Spent air at up to 1,500 Pa passes from a blower into an exhaust duct inside a robot vacuum cleaner, and the joint between them must not leak on to the electronics. Measured from the middle of the blower's mouth, both pieces have an opening 16.5 mm wide and 17 mm high; the mouth's rim is 2 mm wide, with its top edge rounded by 1.2 mm, and the duct's wall ends 10.2 mm below the middle. The gap between them grows from about 2.3 mm at the top to 2.5 mm at the bottom, the blower trembles on rubber mounts, and the duct is lowered into place after the blower; the yearly need is 100,000.

The blower must stay free to tremble, so the seal has to be soft: self-adhesive foam, die-cut and stuck to the blower before the duct goes in.

It is 3.2 mm thick. In the gap it is squeezed to 2.3 to 2.5 mm, by 22 to 28 %, which closes the joint all round without tying blower and duct together. The duct comes down with the wider end of the gap first, but that taper is only 0.2 mm: its square lower edge, 2.5 mm from the mouth, still meets 0.7 mm of the foam's top edge and can peel it off. So a smooth slip of 0.2 mm polyester film must be laid over the foam first, bent over the blower's top, and drawn out upward once the duct is down.

The opening matches the mouth, 16.5 x 17 mm, so nothing stands in the air stream. The band is 2.6 mm wide, slightly more than the blower's rim, which leaves some room for careless placing. The narrowest fully squeezed contact is above, on the 0.8 mm of flat rim that the rounded edge leaves; the foam touches the rounding for about 1 mm more, with less and less squeeze. Below, only 1.7 mm of duct wall lies under the opening. Corners of 1.5 mm inside and 3 mm outside suit a steel-rule die.

The model, in OpenSCAD:

```openscad
// Nozzle gasket.

$fn = 96;

THROAT_GASKET_T = 3.2;
NARROW_RIM = 2.6;
NOZZLE = [16.5, 17];


module oblong(length, width, r) {
    offset(r = r)
        square([length - 2 * r, width - 2 * r], center = true);
}

module gasket_plan(width, height, rim) {
    difference() {
        oblong(width + 2 * rim, height + 2 * rim, 3);
        oblong(width, height, 1.5);
    }
}

module nozzle_gasket() {
    linear_extrude(height = THROAT_GASKET_T)
        gasket_plan(NOZZLE[0], NOZZLE[1], NARROW_RIM);
}

nozzle_gasket();
```
